Behind the last motor of a robot's wrist, a cast cap closes the housing. The joint between them must be sealed to IP67 while the wrist tilts 130 degrees each way in coolant spray. Both faces are flat. From the centre of the joint, the cap's outline reaches ±57 by ±47 mm with 14 mm corners, and its rim is 12 mm wide. M4 screws pass at (±48, ±38) only. Air pressure inside can reach 0.02 MPa. The makers build 400 wrists a year, with one such joint in each.

With screws only at the corners, the seal has to follow small differences between two machined faces over spans of 96 and 76 mm. Soft flat nitrile, 1 mm thick, does that and stands coolant and oil. It is meant to be squeezed by about a fifth.

The outside stays 0.3 mm within the cap's outline, so that no rubber shows or gets caught. The opening is 86 x 66 mm, 2 mm smaller all round than the inside of the rim, so the rim bears on rubber right to its inner edge.

The screw holes are 4.5 mm, 0.25 mm clear all round, and hold the gasket in place during assembly. At each corner 4.4 mm of rubber is left outside the hole and more inside it. Laser cutting makes ring and holes in one pass.

CAD program (build123d, mm):

```python
"""Tilt gasket."""

import math
from typing import NamedTuple
from build123d import *

GASKET = 1


def polar(r, angle, x=0, y=0):
    return x + r * math.cos(math.radians(angle)), y + r * math.sin(math.radians(angle))


def both_sides(*points):
    """The points, and their mirror images in the x axis."""
    return (*points, *((x, -y, *rest) for x, y, *rest in reversed(points) if y))


def oblong(x0, x1, y0, y1, r):
    return (x1 - r, y0 + r, r), (x1 - r, y1 - r, r), (x0 + r, y1 - r, r), (x0 + r, y0 + r, r)


class Cover(NamedTuple):
    """A cast cover; z = 0 is its joint face."""
    shape: tuple  # circles (x, y, r) that its outline runs round, anticlockwise
    holes: tuple
    screw: int
    rim: float  # width of the joint face
    height: float
    shoulder: float  # width of the rounded edge
    edge: float = 0  # height of the upright band under that edge
    clamp: float = 4  # thickness under the screw heads
    skew: float = 0  # the crown leans toward -x by this share of the rounded edge
    pocket: float = 0  # for the screw heads, where a steep wall needs more than the usual
    ports: tuple = ()  # each has a boss under the crown
    open_corners: bool = False  # the screw pockets run out through the corners, where a counterbore would leave a thin lip


TILT_CAP = Cover(oblong(-57, 57, -47, 47, 14), both_sides((48, 38), (-48, 38)), 4, 12, 17, 9, 4, pocket=11, open_corners=True)


def corners(shape, inset=0.0):
    """The arcs of an outline that runs round circles: centre, radius, and the directions in which each begins and ends."""
    turns = []
    for (x0, y0, r0), (x1, y1, r1) in zip(shape, (*shape[1:], shape[0])):
        turns.append(math.degrees(math.atan2(y1 - y0, x1 - x0) - math.acos((r0 - r1) / math.hypot(x1 - x0, y1 - y0))))
    arcs = []
    for k, (x, y, r) in enumerate(shape):
        start, sweep = turns[k - 1], (turns[k] - turns[k - 1]) % 360
        radius = max(r - inset, min(r, 2))
        x, y = polar((r - inset - radius) / math.cos(math.radians(min(sweep, 170) / 2)), start + sweep / 2, x, y)
        arcs.append((x, y, radius, start, start + sweep))
    return arcs


def outline(shape, inset=0.0):
    if len(shape) == 1:
        x, y, r = shape[0]
        return Face(Wire.make_circle(r - inset, Plane((x, y, 0))))
    arcs = [[polar(r, a, x, y) for a in (start, (start + end) / 2, end)] for x, y, r, start, end in corners(shape, inset)]
    edges = []
    for arc, after in zip(arcs, arcs[1:] + arcs[:1]):
        edges += [Edge.make_three_point_arc(*arc), Edge.make_line(arc[2], after[0])]
    return Face(Wire(edges))


cover = TILT_CAP

with BuildPart() as part:
    with BuildSketch():
        add(outline(cover.shape, 0.3))
        add(outline(cover.shape, cover.rim + 2), mode=Mode.SUBTRACT)
        with Locations(*cover.holes):
            Circle(cover.screw / 2 + 0.25, mode=Mode.SUBTRACT)
    extrude(amount=GASKET)

result = part.part
```
